Inside a small aluminium air valve, a ball is held up against its seat by a coil spring of 6.4 mm outside and 5.4 mm inside diameter. This part supports the spring's lower end and keeps spring and ball in the valve, while supply air flows past it upward. It goes in from below through an 8.8 mm hole, which steps down to an 8.00 mm bore. With that step as datum, the spring's end must sit 4 mm above it. Spring and air can push down with up to 11 N. The air is dry and clean, at 5.5 bar. 120 are used a year.

Once in, it never has to come out, so a press fit is the simplest hold and needs no thread in so small a bore. Brass C360 turns cleanly at this size and does not rust.

The body is 8.04 mm in diameter, 0.04 mm over the bore, and 4 mm long, so its upper face is where the spring must stand. An 8.6 mm flange, 1 mm thick, passes the wider hole and stops on the step, so the depth sets itself when it is pressed home. The fit alone resists the 11 N.

A 5 mm pilot, 1.5 mm high, enters the spring and centres it. Air passes through a 3 mm hole along the axis. A 0.25 mm chamfer leads the body into the bore.

The model, in FreeCAD:

```python
"""Retainer. Pressed in up to its flange, it seats the poppet spring and keeps spring and ball in the valve."""

import FreeCAD as App
import Part
from FreeCAD import Vector

EDGE = 0.5
RETAINER_D = 8.04
RETAINER_L = 4
RETAINER_BORE = 3
RETAINER_FLANGE, RETAINER_PILOT = (8.6, 1), (5, 1.5)


def rims(part, d):
    """The circular edges of that diameter, lowest first."""
    circles = [e for e in part.Edges if isinstance(e.Curve, Part.Circle) and abs(2 * e.Curve.Radius - d) < 0.01]
    return sorted(circles, key=lambda e: e.CenterOfMass.z)


flange = Part.makeCylinder(RETAINER_FLANGE[0] / 2, RETAINER_FLANGE[1], Vector(0, 0, -RETAINER_FLANGE[1]))
body = Part.makeCylinder(RETAINER_D / 2, RETAINER_L)
body = body.makeChamfer(EDGE / 2, [rims(body, RETAINER_D)[-1]])
pilot = Part.makeCylinder(RETAINER_PILOT[0] / 2, RETAINER_L + RETAINER_PILOT[1])
bore = Part.makeCylinder(
    RETAINER_BORE / 2,
    RETAINER_FLANGE[1] + RETAINER_L + RETAINER_PILOT[1] + 2,
    Vector(0, 0, -RETAINER_FLANGE[1] - 1),
)

retainer = flange.multiFuse([body, pilot]).cut(bore).removeSplitter()

result = retainer
Part.show(result)
```
